Twenty of these a year, four in each robot hand: the shaft of a sensed joint. Three serve the fingers, as described here, and one the thumb, where the bearings' outer faces stand at ±9.35 mm and the sensor runs from 9.5 to 11.9 mm. Measure along the shaft from the middle of the joint.

The finger is nylon, with two leaves from 3.5 to 5.5 mm on either side, bored 2.9 mm, and must turn the shaft without slip. Outside them, two ball bearings of 3 mm bore have their outer faces at ±10.05 mm; they are slid on by hand after the shaft is in. On one side an angle sensor follows, from 10.5 to 12.9 mm. Its rotor has a 3.02 mm D-shaped bore, 2.52 mm across the flat, and must turn with the shaft. A loose tendon pulley runs at −2 mm. With the finger bent, it loads the shaft with 95 N toward the palm, which the bearings carry, and with 95 N along the finger, which the leaves return.

One diameter serves every neighbour. Ground to 2.99 mm, the shaft slides through the bearings by hand, and the nylon's 2.9 mm bore still grips it by 0.09 mm.

I check the bending at the pulley. Between bearings centred 17.6 mm apart, 95 N at −2 mm gives 396 N mm. The second pull, between the leaves, gives about 170 N mm at right angles. Together they make 430 N mm, or 165 MPa in this section. Annealed 303 stainless yields at about 240 MPa, turns well and won't rust in a student's hands.

The pin is 23 mm long. It ends flush with the sensor's outer face and, in the fingers, just passes the far bearing. A flat, milled 1 mm from the centre over the last 2.7 mm, turns the rotor. In the fingers it stops 0.15 mm short of the bearing; in the thumb it runs 0.15 mm under the bearing's edge, which still leaves over 2 mm of round seat. Chamfers of 0.3 mm at both ends lead the pin into the tight nylon.

The model, in build123d:

```python
"""Knuckle pin, drawn along z from its plain end, with the flat at the top. The middle of the joint lies at z = 10.1 in the fingers and at z = 11.1 in the thumb."""

from build123d import *

LEAD_IN = 0.3
PIN_D = 3
PIN_FLAT = 2.5
PIN_FLAT_L = 2.7
SLIP = 0.01  # under size, of a shaft that is pushed through ball bearings by hand
KNUCKLE_PIN_L = 23
UP = (Align.CENTER, Align.CENTER, Align.MIN)


def block(xs, ys, zs, mode=Mode.ADD):
    with Locations((sum(xs) / 2, sum(ys) / 2, sum(zs) / 2)):
        Box(abs(xs[1] - xs[0]), abs(ys[1] - ys[0]), abs(zs[1] - zs[0]), mode=mode)


length = KNUCKLE_PIN_L

with BuildPart() as pin:
    Cylinder((PIN_D - SLIP) / 2, length, align=UP)
    chamfer(pin.edges().filter_by(GeomType.CIRCLE), LEAD_IN)
    block((PIN_FLAT - PIN_D / 2, PIN_D), (-PIN_D, PIN_D), (length - PIN_FLAT_L, length), Mode.SUBTRACT)

result = pin.part
```
